Two lift arms of a sewer crawler share one cross shaft at their lower rear ends, which must make them swing as one. From the vehicle's middle plane, the arms are 4 mm plates with 8 mm holes and inner faces at ±40 mm; outside them the shaft turns in plain bushes of 8.05 mm bore, which reach from ±44.1 to ±49 mm and are pressed from inside into 10 mm holes in two fixed rails. Leaning on the raised camera puts 510 N on each end, the shaft swings through 55 degrees in dirty water, the rails must not spread off its ends, and 100 are needed a year.

The shaft is 98.4 mm of stainless 303 bar, with both ends turned and tapped in a collet. The middle stays 12 mm thick, so the arms bear on square shoulders at ±40 mm.

Each arm sits on a 3.7 mm long band of 8.03 mm, a press fit in its 8 mm hole that makes both arms swing with the shaft. Beyond it the shaft drops to 7.95 mm and runs in the bush with 0.1 mm of play.

An M4 thread in each end takes a screw and a large 12 mm washer to hold the rails on. A plain 9 mm washer ends 0.5 mm short of the rail all round and catches only the bush, off which the rail can slide outward. The 12 mm washer laps the rail by 1 mm. The shaft stands 0.2 mm out of the rails, so the washers clamp the shaft and the joint stays free. The thread weakens the end, but 510 N over the 5 mm between arm and rail is 2.6 N m, about 55 MPa in the hollow 8 mm section.

CAD program (OpenSCAD, mm):

```openscad
// Lower shaft.

$fn = 96;

PITCH = 0.7;  // ISO metric coarse, M4
RUN = 0.05;   // play of a running fit, taken off the shaft
ARM_T = 4;
OUTER_Y = 40;
RAIL_Y = 45;
RAIL_T = 4;
PIN_D = 8;
eps = 0.01;

d = PIN_D - RUN;
end = RAIL_Y + RAIL_T + 0.2;

// A hole that goes in along -z from the origin.
module hole(d, depth) {
    translate([0, 0, -depth])
        cylinder(d = d, h = depth + eps);
}

// Blind thread, drilled three pitches deeper.
module tapped(d, depth) {
    hole(d - PITCH, depth + 3 * PITCH);
    hole(d, depth);
}

// A body of revolution about z through [diameter, z].
module turned(profile) {
    rotate_extrude()
        polygon([for (p = profile) [p[0] / 2, p[1]]]);
}

// A shaft with the same end, given outward from the middle, on both sides, and an M4 thread in each.
module cross_shaft(ends) {
    last = len(ends) - 1;
    length = ends[last][1];

    difference() {
        turned(concat(
            [[0, -length]],
            [for (i = [last:-1:0]) [ends[i][0], -ends[i][1]]],
            ends,
            [[0, length]]
        ));
        for (k = [0, 1])
            mirror([0, 0, k])
                translate([0, 0, length])
                    tapped(4, 9);
    }
}

// Pressed into both outer arms; it turns in the rails, which 12 mm washers on its ends keep on.
module lower_shaft() {
    cross_shaft([
        [12, OUTER_Y],
        [PIN_D + 0.03, OUTER_Y],
        [PIN_D + 0.03, OUTER_Y + ARM_T - 0.3],
        [d, OUTER_Y + ARM_T],
        [d, end - 0.3],
        [d - 0.6, end]
    ]);
}

lower_shaft();
```
